- The fixed contact in a vacuum interrupter. It carries 1,250 A closed and must break 31.5 kA without the arc burning in one spot.
- Behind it: a copper stem, 40 mm across, with a centring pilot 20 mm across and 4 mm long.
- Facing it: a moving contact, 78 mm across, 20 mm away when open. Four slots, 4 mm wide, pass its axis at 23 mm and run out through its rim, so that its current flows along the rim. Seen from the stem behind the fixed contact, each runs outward clockwise.
- It must pass through a shield with an 86 mm mouth at assembly.
- Force: 3,100 N at touch, about 4,000 N closed. The faces must not weld together.
- 185 kV impulse across the open gap, in vacuum.
- 10,000 operations; 1,800 a year.

The arc has to be kept moving, so the contact is a disc cut into four petals.

- **Material and process:** copper-chromium, in which copper carries the current and chromium resists welding and wear. It is pressed with its slots in the die, sintered, then turned on both sides.
- **Slots:** four, 4 mm wide, over those of the moving contact. Current must flow along the petals, and its field drives the arc round the rim. The slots start 21 mm from the axis, just outside the stem's 20 mm radius, so the brazed joint stays whole.
- **Diameter:** 78 mm, to match the moving contact. It passes the shield's mouth with 4 mm all round.
- **Face:** a dish 2 mm deep and 26 mm across keeps the touching faces, and so the arc's start, off the centre.
- **Back:** of the 10 mm thickness, a pocket 20.1 mm across takes 4.2 mm for the pilot. At exactly the pilot's size it would leave no gap for the braze, and the pilot might bottom before the stem's shoulder seats. So there is 0.05 mm all round the pilot and 0.2 mm beyond its end.
- **Rim:** rounded 3 mm in front and 2 mm behind, against field peaks. Turning across the slots leaves their edges sharp and raises burrs, from which 185 kV can strike over. So these edges are rounded 0.5 mm after turning, before the contact is brazed; the slots then still clear the stem by 0.5 mm.

CAD program (FreeCAD, mm):

```python
"""Contact."""

import math
import FreeCAD as App
import Part
from FreeCAD import Vector

CONTACT_D = 78
CONTACT = 10
CONTACT_SLOTS = 4
ARC_SLOT = 4
ARC_SLOT_ENDS = [(0, 23), (44, 23)]
SLOT_EDGE = 0.5  # rounding of the slots' edges, after turning
SEAM_ANGLE = 38  # inside the first slot at the rim, so the seam is cut away


def slot(wide, a, b):
    """A round-ended slot from a to b, cut right through."""
    r = wide / 2
    a, b = Vector(*a, -1), Vector(*b, -1)
    along = (b - a).normalize() * r
    side = Vector(-along.y, along.x, 0)
    wire = Part.Wire([
        Part.Arc(a + side, a - along, a - side).toShape(),
        Part.makeLine(a - side, b - side),
        Part.Arc(b - side, b + along, b + side).toShape(),
        Part.makeLine(b + side, a + side),
    ])
    return Part.Face(wire).extrude(Vector(0, 0, CONTACT + 2))


def contact_section():
    r = CONTACT_D / 2
    diagonal = math.sqrt(0.5)
    lower = Part.Arc(
        Vector(r - 3, 0, 0),
        Vector(r - 3 + 3 * diagonal, 0, 3 - 3 * diagonal),
        Vector(r, 0, 3),
    )
    upper = Part.Arc(
        Vector(r, 0, CONTACT - 2),
        Vector(r - 2 + 2 * diagonal, 0, CONTACT - 2 + 2 * diagonal),
        Vector(r - 2, 0, CONTACT),
    )
    inner = Part.makePolygon([
        Vector(r - 2, 0, CONTACT),
        Vector(10.05, 0, CONTACT),  # pocket: 0.1 wider and 0.2 deeper than the pilot, for the braze
        Vector(10.05, 0, CONTACT - 4.2),
        Vector(0, 0, CONTACT - 4.2),
        Vector(0, 0, 2),
        Vector(11, 0, 2),
        Vector(13, 0, 0),
        Vector(r - 3, 0, 0),
    ])
    rim = Part.makeLine(Vector(r, 0, 3), Vector(r, 0, CONTACT - 2))
    return Part.Face(Part.Wire([lower.toShape(), rim, upper.toShape()] + inner.Edges))


section = contact_section()
section.rotate(Vector(0, 0, 0), Vector(0, 0, 1), SEAM_ANGLE)

part = section.revolve(Vector(0, 0, 0), Vector(0, 0, 1), 360)
for k in range(CONTACT_SLOTS):
    cutter = slot(ARC_SLOT, *ARC_SLOT_ENDS)
    cutter.rotate(Vector(0, 0, 0), Vector(0, 0, 1), k * 360 / CONTACT_SLOTS)
    part = part.cut(cutter)

part = part.removeSplitter()

# Only the slots' walls reach from face to face; the upright lines that join them do so too, and are smooth already
walls = [face for face in part.Faces if face.BoundBox.ZLength > CONTACT - 1]
edges = [edge for wall in walls for edge in wall.Edges if edge.BoundBox.ZLength < CONTACT - 1]

result = part.makeFillet(SLOT_EDGE, edges)
Part.show(result)
```
